In a patient hoist, a 6 mm rope passes under a pulley that rides on this sliding carriage, and springs press the carriage down. Take the pulley's centre as datum. The pulley is 100 mm over its rim and turns on a 20 mm pin, with a bearing stack 16 mm wide. Vertical 25 mm rods stand 36 mm to either side along the pin's axis, with lined bushes 28 mm outside and 60 long. A 44 mm spring round each rod ends 22 mm above the datum. A lock rod comes up from below, with its shoulder 73 mm under the datum and an M10 stud 16 mm long. A 6 mm pointer enters from the right, as one faces the mast, 33 mm below and 18 mm toward the mast, whose face is 64 mm away. The rope can pull up with 5.5 kN against the lock. A slack rope must not leave its groove. Forty a year.

With the pulley midway between the rods, the rope's pull does not cock the carriage. One block of 6061, 116 x 110 x 95 mm, holds everything in line. Its 116 mm is just what the two springs cover, 36 + 22 to each side, and clears the mast by 6.

The pulley sits in a slot 16.2 mm wide that closes round the rim, with 5 mm under it, so a slack rope cannot slip off at the bottom. The slot is milled from the side, 55 mm deep from each end, with 7 mm corners. That is easier than reaching 77 mm down from above.

At the sides the rope runs up 45 mm either side of the datum. A 56 mm block would do for the springs and bushes, but it would end at 28, and a slack rope could drop over the bare rim there and jam as it tightens. So the slot's walls run on to 55, which is 5 mm past the rim, and leave a 6 mm rope no room beside the pulley.

Only those walls are needed out there, so past its middle 56 mm the block is milled down to 50 mm wide. That brings it from 2.5 to 1.6 kg and keeps its corners away from the wiring around it. The pointer's hole runs through one of the walls into the middle, 39 mm deep.

The pin's hole crosses both bush bores. The pin goes in first, and the bushes then shut it in, so it needs no clips.

Below the slot, 18 mm of floor takes the M10 stud. At 5.5 kN the stud sees 95 MPa.

The model, in CadQuery:

```python
"""Spring carriage. z = 0 is its underside, 73 below the pulley's centre, and the mast lies toward -Y. The sheave lies midway between the rods, so the rope doesn't cock it; the slot closes round the bottom of the rim, and its walls run on past the rim's sides, to keep a slack rope in the groove."""

import cadquery as cq

SLIDE_BUSH = (28, 60)
AXLE_D = 20
SHEAVE_R = 45
SHEAVE_BEARING = (20, 27, 42, 12)
SHEAVE_WASHER = 2
SPRING_OFF = 36
CARRIAGE = (56, 116, 95)
SLOT_WALLS = (110, 50)  # length, and width over both; they reach 5 past the rim at each end
CARRIAGE_PIN = 73
POINTER_Y = 18
POINTER_Z = 40
LOCK_STUD = (10, 16)

SPRING_RODS = [(0, -SPRING_OFF), (0, SPRING_OFF)]

l, w, h = CARRIAGE
length, width = SLOT_WALLS
gap, floor = SHEAVE_BEARING[3] / 2 + SHEAVE_WASHER + 0.1, CARRIAGE_PIN - SHEAVE_R - 10

carriage = cq.Workplane("XY").box(l, w, h, centered=(True, True, False)).edges("|X and <Z").fillet(2)
# past the middle only the slot's walls are left
carriage = carriage.union(cq.Workplane("XY").box(length, width, h, centered=(True, True, False)))

slot = cq.Workplane("XY", origin=(0, 0, floor)).rect(length + 2, 2 * gap).extrude(h)
carriage = carriage.cut(slot)
carriage = (
    carriage.edges("|X")
    .edges(cq.selectors.BoxSelector((-1, -gap - 1, floor - 1), (1, gap + 1, floor + 1)))
    .fillet(7)
)
carriage = (
    carriage.edges("|X")
    .edges(cq.selectors.BoxSelector((-1, -gap - 1, h - 1), (1, gap + 1, h + 1)))
    .fillet(1)
)

rods = cq.Workplane("XY").pushPoints(SPRING_RODS).circle(SLIDE_BUSH[0] / 2).extrude(h)
stud = cq.Workplane("XY").circle(LOCK_STUD[0] / 2).extrude(CARRIAGE_PIN)
axle = cq.Workplane("XZ", origin=(0, 0, CARRIAGE_PIN)).circle(AXLE_D / 2).extrude(w / 2, both=True)
pointer = (
    cq.Workplane("YZ", origin=(-length / 2, -POINTER_Y, POINTER_Z))
    .circle(6.1 / 2)
    .extrude((length - l) / 2 + 12)
)

result = carriage.cut(rods).cut(stud).cut(axle).cut(pointer)
```
